This is the turning body of a gripper that guides two jaw sliders, side by side. Depths are from its back, where it meets the spindle; the stroke runs along y.

- Spindle: 33 mm flange, 13.98 mm spigot 1.4 high, four M3 threads on a 25 mm circle at 45°, 2.5 mm dowel at x 12, y 3.5, standing out 2.5.
- Pinion bearing: 14 mm outside, depth 1.5 to 5.0, on the axis.
- Sliders: 24.2 mm over both, tops at 5.3, but at 7.1 within 4.5 mm of the middle. Their jaw blocks start at 21.4.
- Guiding: 2 mm crossed rollers, rows at x ±11.85, depths 8.5 and 15.5. Their cages range 23 mm either side of the axis.
- On the centre line: two 3 mm spring pins at y ±10.5 stop the sliders; a cage keeper's two ears, 2 mm wide, stand at y ±15.2 and reach up to depth 4.8.

Each jaw brings 100 N, 48 mm down. It must turn within 80 mm. 1,500 a year.

Rollers need hard tracks, so the head is one block of 16MnCr5. It is milled soft, case-hardened round four V raceways, then ground there and in the bore. Rails screwed into a softer head would need width and adjusting.

It is a channel, 38 wide, 57 long and 21 high, and sweeps 67 mm. The length holds the cages through the whole stroke. The channel is 24.5 mm wide, and 5.7 mm of wall stays behind each V against the jaws' tipping. The raceways' ends have 0.3 mm lead-ins for the cages.

The floor is 5 mm thick. Four M3 heads sink 3.1 mm into it, clear of the sliders, and clamp on 1.9 mm. A ridge 8.5 mm wide thickens the centre line to 6.8 mm, which gives the stop pins 5.8 mm of hold and room for the keeper's 2.3 mm holes.

One 14 mm bore takes both spigot and bearing, so the pinion is centred on the spindle.

The model, in build123d:

```python
"""Head."""

import math
from build123d import *

EDGE = 0.3
LEAD = 0.5  # lead-in of seats and spigots
CLEAR = {2: 2.2, 2.5: 2.7, 3: 3.4}
SINK_D = {2: 4.2, 2.5: 4.8, 3: 5.8}
PIN_ROOM = 0.7  # drilled beyond a reamed depth


def both_sides(*points):
    return [(side * x, y) for x, y in points for side in (1, -1)]


def on_circle(radius, count, start=0):
    return [(radius * math.cos(a), radius * math.sin(a)) for a in (math.radians(start + 360 * k / count) for k in range(count))]


SMALL_DOWEL = (2.5, 6)
PINION_BEARING = (7, 14, 3.5)  # 618/7; it shares the head's bore with the spindle's spigot
SPIGOT_D = PINION_BEARING[1]
SLIP = 0.02  # play of a located fit
HEAD_W, HEAD_L, HEAD_H, HEAD_R = 38, 57, 21, 2
CHANNEL_W, FLOOR_T, RIDGE_W, RIDGE_T = 24.5, 5, 8.5, 6.8
RACE_Z, RACE_GAP = (-8.5, -15.5), 0.8
RACE_X = (CHANNEL_W - RACE_GAP) / 2
RACE_LEAD = 0.3  # lead-in of the raceways' ends
HEAD_SCREWS = on_circle(12.5, 4, 45)
HEAD_SINK = 3.1
HEAD_DOWEL = (12, 3.5)
STOP_PIN = (3, 8)
STOP_Y = 10.5
ROLLER_D = 2
ROLLER_PITCH = 4
MIDDLE_ROLLERS = 7
KEEPER_PLAY = 0.2
EAR_W = 2
EAR_HOLE = 2.3
EAR_DEEP = 2.5
EAR_Y = MIDDLE_ROLLERS * ROLLER_PITCH / 2 + KEEPER_PLAY + EAR_W / 2
HANG = (Align.CENTER, Align.CENTER, Align.MAX)


def sink(d, depth):
    Cylinder(d / 2, depth, align=HANG, mode=Mode.SUBTRACT)


def dowel_hole(d, depth):
    sink(d, depth)
    sink(round(d - 0.2, 1), depth + PIN_ROOM)


def screw_seat(m, head_depth, through):
    sink(SINK_D[m], head_depth)
    sink(CLEAR[m], through)


def lead_in(d, size=LEAD):
    Cone(d / 2, d / 2 + size, size, align=HANG, mode=Mode.SUBTRACT)


def above(z, points=((0, 0),)):
    """Places on a face that looks up."""
    return Locations(*[(x, y, z) for x, y in points])


def below(z, points=((0, 0),)):
    """Places on a face that looks down."""
    return Locations(*[Location((x, y, z), (180, 0, 0)) for x, y in points])


def facing(way, points):
    """Places on a face that looks along way."""
    return Locations(*[Plane(origin=p, z_dir=way).location for p in points])


def span(x, y, radius=0, mode=Mode.ADD):
    """A rectangle between two x and two y."""
    with Locations((sum(x) / 2, sum(y) / 2)):
        size = abs(x[1] - x[0]), abs(y[1] - y[0])
        RectangleRounded(*size, radius, mode=mode) if radius else Rectangle(*size, mode=mode)


def across(width):
    return -width / 2, width / 2


def race(x, z, play=0, mode=Mode.SUBTRACT):
    """The square that a row of rollers runs in: half of it is the V groove on either side."""
    with Locations((x, z)):
        Rectangle(ROLLER_D - 2 * play, ROLLER_D - 2 * play, rotation=45, mode=mode)


def head_outline():
    with BuildSketch() as outline:
        RectangleRounded(HEAD_W, HEAD_L, HEAD_R)
    return outline.sketch


races = both_sides(*[(RACE_X, z) for z in RACE_Z])
with BuildPart() as head:
    with BuildSketch(Plane.XZ):
        span(across(HEAD_W), (-HEAD_H, 0))
        span(across(CHANNEL_W), (-HEAD_H, -FLOOR_T), mode=Mode.SUBTRACT)
        span(across(RIDGE_W), (-RIDGE_T, 0))
        for x, z in races:
            race(x, z)
    extrude(amount=HEAD_L / 2, both=True)
    extrude(head_outline(), amount=-HEAD_H, mode=Mode.INTERSECT)
    for end in (1, -1):
        with facing((0, end, 0), [(x, end * HEAD_L / 2, z) for x, z in races]):
            lead_in(ROLLER_D, RACE_LEAD)
    with above(0):
        sink(SPIGOT_D, RIDGE_T)
        lead_in(SPIGOT_D, EDGE)
    with above(0, [HEAD_DOWEL]):
        dowel_hole(SMALL_DOWEL[0] + SLIP, SMALL_DOWEL[1] / 2)
    with above(0, [(0, STOP_Y), (0, -STOP_Y)]):
        sink(STOP_PIN[0], RIDGE_T)
    with below(-RIDGE_T, [(0, EAR_Y), (0, -EAR_Y)]):
        sink(EAR_HOLE, EAR_DEEP)
    with below(-FLOOR_T, HEAD_SCREWS):
        screw_seat(3, HEAD_SINK, FLOOR_T)

result = head.part
```
